This part carries a hand pipette's number rings and holds its screwed-in lower end. It enters the handle from below and stays there. Heights are from the handle's foot, x from its axis.
- Handle: bore 27.2 mm at the foot, narrowing 0.6° a side to a shoulder at 16.6. A bay, 19.4 mm wide at the foot with the same draft, reaches x = 16.2. Two opposite side slots, 8.2 mm wide, span 13.4 to 16.6.
- Lower end: M14 x 1 thread, 10 mm long, its shoulder at 7. A spanner unscrews it.
- Rings: bores of 11.6, 11.47 and 11.33 mm, starting at 21, 27 and 33.7.
- Pinion axle: 1.5 mm, x = 11.25, lower end at 22.8. The lowest pinion sits at 25.8.
- A piston head and spring, 8.4 mm across, enter from below and travel up to 37.
- Loads: 35 N up when a tip is fitted. Ejection pulls down with 30 N, the return spring with up to 8 N.
- 20,000 a year.

Everything screwed in below hangs on this part, so each direction of load has its own face. Fitting a tip presses the cup's rim onto the handle's shoulder. Ejecting one pulls on two snap tabs, 7.8 mm wide and 1.2 mm high: 38/(2 x 7.8 x 1.2) = 2.0 MPa in shear.

It is moulded in acetal, which is springy enough for the 1 mm snap arms and hard enough for the thread. The thread needs an unscrewing core. Below the tabs the floor stops at the arms' outer face, so the lower mould half reaches the catch faces and no slide is needed.

The cup is 0.03 mm a side larger than the bore, which takes out rattle. Its extension into the bay stops it turning under the spanner.

The upper tube tapers with the rings' bores and leaves 0.1 mm round each. Its 9 mm bore clears head and spring by at least 0.3 mm a side, and a funnel above the thread leads them in. A post beside the tube supports the lowest pinion and holds 3 mm of the axle.

CAD program (CadQuery, mm):

```python
"""Frame. A cup, tight in the foot's bore and bay, with its rim on the handle's shoulder.
z = 0 is its underside, 7 mm above the handle's foot."""

import math
import cadquery as cq

DRAFT = 0.6
PLAY = 0.2                      # running room between mouldings
BOSS_BORE_R = 13.6
SLOT_W, SLOT_Z0, SLOT_Z1 = 8.2, 13.4, 16.6
BAY_X = 16.2
BAY_HALF = 9.7
FRAME_Z, FLANGE_T, DECK_Z, TUBE_OD, TUBE_ID = 7, 1.4, 21, 11.4, 9
FRAME_WALL, FRAME_GRIP, FRAME_THREAD_L = 1.3, 0.03, 11
ARM_R, ARM_T, ARM_SLIT, TAB_RISE, CATCH_Z = BOSS_BORE_R - 0.3, 1, 1.5, 0.75, SLOT_Z0 + 0.05
MODULE = 0.8
RING_TEETH = 20
PINION_TEETH = 8
AXLE_X = MODULE * (RING_TEETH + PINION_TEETH) / 2 + 0.05      # room for the pinions' locking teeth
CARRY_T = 1.1
LOCK_T = 1.2
BAND_T = 3.3
GEAR_T = 1.1
COLLAR_T = 0.2                  # a driven ring carries the next on a collar, so that their teeth pass clear
DRUM_T, DRIVEN_T = LOCK_T + BAND_T, GEAR_T + COLLAR_T
RING_PITCH = CARRY_T + DRUM_T + GEAR_T
TENS_Z = 27
UNITS_Z = TENS_Z + RING_PITCH
PINION_Z = TENS_Z - DRIVEN_T + 0.1
AXLE_D = 1.5
AXLE_Z = PINION_Z - 3
CONE_THREAD_D = 14
SLOPE = math.tan(math.radians(DRAFT))


def turned(*points):
    """A solid of revolution about z from (radius, height) points."""
    return cq.Workplane("XZ").polyline(points).close().revolve(360, (0, 0), (0, 1))


def d_shape(front, back, half, front_r, back_r):
    """A plan from x = front to back with its own corner radius at each end."""
    plan = cq.Sketch().polygon([(front, -half), (back, -half), (back, half), (front, half), (front, -half)])
    for end, radius in (("<X", front_r), (">X", back_r)):
        if radius:
            plan = plan.reset().vertices(end).fillet(radius)
    return plan.reset()


def drafted(plan, z0, z1, taper=DRAFT):
    """The plan at z0, narrowing toward z1."""
    plane = cq.Plane(origin=(0, 0, z0), xDir=(1, 0, 0), normal=(0, 0, z1 - z0))
    return cq.Workplane(plane).placeSketch(plan).extrude(abs(z1 - z0), taper=taper)


def bay_plan(grow=0.0):
    """The pinions' bay, which also keys the frame."""
    return d_shape(0, BAY_X + grow, BAY_HALF + grow, 2, 4 + grow)


def cup(grow, z0, z1):
    """Bore and bay together, narrowing from z0 toward z1."""
    return drafted(cq.Sketch().circle(BOSS_BORE_R + grow), z0, z1).union(drafted(bay_plan(grow), z0, z1))


deck, rim, catch, top = (z - FRAME_Z for z in (DECK_Z, SLOT_Z1, CATCH_Z, UNITS_Z + 3.5))
lean, slit = (top - deck) * SLOPE, SLOT_W / 2 - PLAY + ARM_SLIT
outside, inside = FRAME_GRIP - FRAME_Z * SLOPE, -FRAME_WALL - SLOT_Z1 * SLOPE
arms = turned(
    (ARM_R - ARM_T, FLANGE_T), (ARM_R, FLANGE_T), (ARM_R + 0.05, catch), (ARM_R + TAB_RISE, catch), (ARM_R + TAB_RISE, catch + 1.2),
    (ARM_R, rim - PLAY), (ARM_R - ARM_T + 0.15, rim - PLAY),
).intersect(cq.Workplane().box(SLOT_W - 2 * PLAY, 40, 40))

part = (
    cup(outside, 0, rim)
    .cut(cup(inside, rim, FLANGE_T))
    .cut(drafted(d_shape(-slit, slit, 20, 0, 0), rim, 0))
    .union(turned((0, 0), (ARM_R, 0), (ARM_R, FLANGE_T), (9.2, FLANGE_T), (9, deck), (TUBE_OD / 2, deck), (TUBE_OD / 2 - lean, top), (0, top)))
    .union(arms)
)
rib = drafted(d_shape(8, ARM_R - 0.5, 0.6, 0, 0), FLANGE_T, rim)
for angle in range(60, 360, 60):
    part = part.union(rib.rotate((0, 0, 0), (0, 0, 1), angle))
part = (
    part.union(drafted(d_shape(8, BAY_X - 0.8, 0.6, 0, 0), FLANGE_T, rim))
    .union(drafted(d_shape(8, AXLE_X + 1.95, 1.95, 0, 1.9), FLANGE_T, deck))
    .union(cq.Workplane(obj=cq.Solid.makeCone(1.8, 1.7, PINION_Z - DECK_Z, cq.Vector(AXLE_X, 0, deck))))
    .cut(cq.Workplane("XY", origin=(AXLE_X, 0, AXLE_Z - FRAME_Z)).circle(AXLE_D / 2 + 0.03).extrude(PINION_Z - AXLE_Z))
    .cut(turned((0, 0), (CONE_THREAD_D / 2, 0), (CONE_THREAD_D / 2, FRAME_THREAD_L), (6.2, FRAME_THREAD_L),  # a funnel for piston head and spring
                (TUBE_ID / 2 + lean + 0.02, deck - 1), (TUBE_ID / 2, top), (0, top)))
)

result = part
```
